A small motor sticks out of a prosthetic hand's side plate and needs covering. Datum: motor axis and the plate's outer face; x toward the thumb, y toward the wrist.

- The motor is 17 mm across and ends 11.75 mm out. Two live solder tabs at (±1.5, 5) reach 13.25 mm.
- Two wires come from the wrist side to the tabs.
- The part also keeps in a ring gear (21 mm across) and a motor mount (19 mm across, 17.2 mm bore), which end just under the plate's face.
- The plate has M2 threads at (12.1, −5.4) and (−12.1, 5.4).
- Three screw heads, 3.8 mm across and 2 mm high, stand 13.2 mm from the axis at 66, 186 and 306 degrees from x.
- The glove leaves 15.5 mm above the plate.
- It meets foam, a stretched glove and everyday knocks.

Make 800 a year.

Live tabs end close under this cap, so it should insulate. ABS does, and moulding gives a thin cup in one shot.

- The cup is 14.7 mm high with a 1.2 mm wall. That leaves 0.25 mm over the tabs and 0.8 mm under the glove.
- Its bore is 18 mm at the plate. It clears the motor by 0.5 mm there, and its rim covers the edges of both ring gear and mount.
- The sides have 1 degree of draft, and the closed end is rounded by 3 mm, so the glove slides over it.
- The flange is 22 mm across, which passes the three screw heads with 0.3 mm to spare. Two ears of 2.5 mm radius carry the M2 screws.
- The wire notch is 5 mm wide and cuts the last 4 mm of the wall on the wrist side. It is open toward the cup's end, so the mould needs no slide.

The model, in CadQuery:

```python
"""Motor cap."""

import math
import cadquery as cq

M2_CLEAR = 2.2


def polar(radius, angle, about=(0, 0)):
    return about[0] + radius * math.cos(math.radians(angle)), about[1] + radius * math.sin(math.radians(angle))


HOUSING_SCREW_R = 13.2
CAP_D, CAP_L, CAP_WALL, CAP_R, CAP_DRAFT = 20.4, 14.7, 1.2, 3, 1
CAP_FLANGE_D, CAP_FLANGE_T, CAP_EAR_R, CAP_ANGLE = 22, 1.5, 2.5, 24
CAP_SCREWS = [polar(HOUSING_SCREW_R, CAP_ANGLE + turn) for turn in (0, 180)]
CAP_SLOT_W, CAP_SLOT_H, CAP_SLOT_IN = 5, 4, 6


def cap_cup(wall):
    """The cap's drafted cup, wall inside its outer face."""
    return (
        cq.Workplane("XY")
        .circle(CAP_D / 2 - wall)
        .extrude(CAP_L - wall, taper=CAP_DRAFT)
        .faces(">Z")
        .edges()
        .fillet(CAP_R - wall)
    )


def cap_notch():
    """The motor's wires come in here."""
    height = CAP_SLOT_H + 1
    spread = 2 * height * math.tan(math.radians(3 * CAP_DRAFT))
    return (
        cq.Workplane("XY", origin=(0, CAP_SLOT_IN + CAP_D / 4, CAP_L - CAP_SLOT_H))
        .rect(CAP_SLOT_W, CAP_D / 2)
        .workplane(offset=height)
        .rect(CAP_SLOT_W + spread, CAP_D / 2 + spread)
        .loft(ruled=True)
    )


flange = cq.Workplane("XY").circle(CAP_FLANGE_D / 2).extrude(CAP_FLANGE_T)
ears = (
    cq.Workplane("XY")
    .slot2D(2 * HOUSING_SCREW_R + 2 * CAP_EAR_R, 2 * CAP_EAR_R, -CAP_ANGLE)
    .extrude(CAP_FLANGE_T)
)
screws = (
    cq.Workplane("XY")
    .pushPoints([(x, -y) for x, y in CAP_SCREWS])
    .circle(M2_CLEAR / 2)
    .extrude(CAP_FLANGE_T)
)

result = (
    cap_cup(0)
    .union(flange)
    .union(ears)
    .cut(cap_cup(CAP_WALL))
    .cut(screws)
    .cut(cap_notch())
)
```
